A smooth handrail lets a gloved hand slide when the operator pushes along it to turn a pane of glass, so six small stops are welded to its inner side to give the fingers something to bear on. The rail is round tube, 20 mm in diameter and straight where each stop sits; a stop points square inward from it, takes 150 N along the rail at its tip, must have no sharp edge, and is needed 1,800 times a year.

A stub of round bar is the plainest stop. It is sawn from 16 mm S235, narrower than the rail, so the weld can run all round it on the tube.

The end toward the rail is hollowed to the tube's 10 mm radius. That closes the gap for the weld and sets the peg square to the rail's length. On its centre line the peg stands 20 mm clear of the tube, about the thickness of a gloved finger. Overall it is 23.5 mm long.

Strength decides nothing here: 150 N at 20 mm is 3 N m, under 8 MPa in the bar. The burrs come off both ends before welding. That is not enough at the free end: it would leave the rim a square corner, with no radius at all, just where the fingers push, and miss the need for no sharp edge. So the rim is rounded to a 1 mm radius before the peg is welded on.

The model, in FreeCAD:

```python
"""Rail peg."""

import FreeCAD as App
import Part
from FreeCAD import Vector

RAIL_D = 20
STUB_D = 16
PEG_L = 30
COPE_SHORT = 6.5
RIM_R = 1  # at the free end, where the fingers push


def round_bar(d, start, end):
    """Makes a cylinder between two points."""
    way = Vector(*end) - Vector(*start)
    return Part.makeCylinder(d / 2, way.Length, Vector(*start), way)


length = PEG_L

stub = Part.makeCylinder(STUB_D / 2, length - COPE_SHORT)
stub = stub.cut(round_bar(RAIL_D, (-STUB_D, 0, length), (STUB_D, 0, length)))
rim = [e for e in stub.Edges if abs(e.CenterOfMass.z) < 0.001]
stub = stub.makeFillet(RIM_R, rim)

result = stub
Part.show(result)
```
